- Holds a spray atomiser below a rotor motor, clear of the arm.
- Heights are taken downward from the clamp's underside.
- Upper holder: printed nylon, 22 mm across at its mouth; it can grip the rod from 22 to 62 mm.
- Atomiser body: printed nylon; it takes the rod from 118 to 146 mm.
- Both are bored to suit the rod, up to 17 mm.
- An 8 mm hose and a 3 mm motor lead run down outside, centred 20 mm from the axis.
- Load: the atomiser weighs about 0.15 kg, centred at 165 mm. A hard landing gives about 15 g; allow for it sideways.
- Farm chemicals and rain.
- 240 a year.

The landing load is 0.15 x 15 x 9.81 = 22 N. Its lever to the upper holder's mouth is 165 - 62 = 103 mm, so the rod bends under 2.3 N m.

A drawn 6061 tube of 16 x 0.8 has a section modulus of 138 mm³, which gives 16 MPa. Strength is no issue. The 16 mm outside gives wide bonding faces in the soft nylon: 40 mm long above and 28 below. It also leaves 8 mm between the rod and the hose.

The length is 146 - 22 = 124 mm, so the rod reaches the floor of both bores. Hose and lead stay outside, so it needs no holes. Sawing to length is the only work, and the anodised surface resists the spray.

The model, in CadQuery:

```python
"""Spray rod. It is drawn lying along x: x = 0 is its upper end, 22 below the clamp's underside, and x runs down the rod."""

import cadquery as cq

TUBE_WALL = 0.8
ROD_D = 16
ROD_L = 124

result = (
    cq.Workplane("YZ")
    .circle(ROD_D / 2)
    .circle(ROD_D / 2 - TUBE_WALL)
    .extrude(ROD_L)
)
```
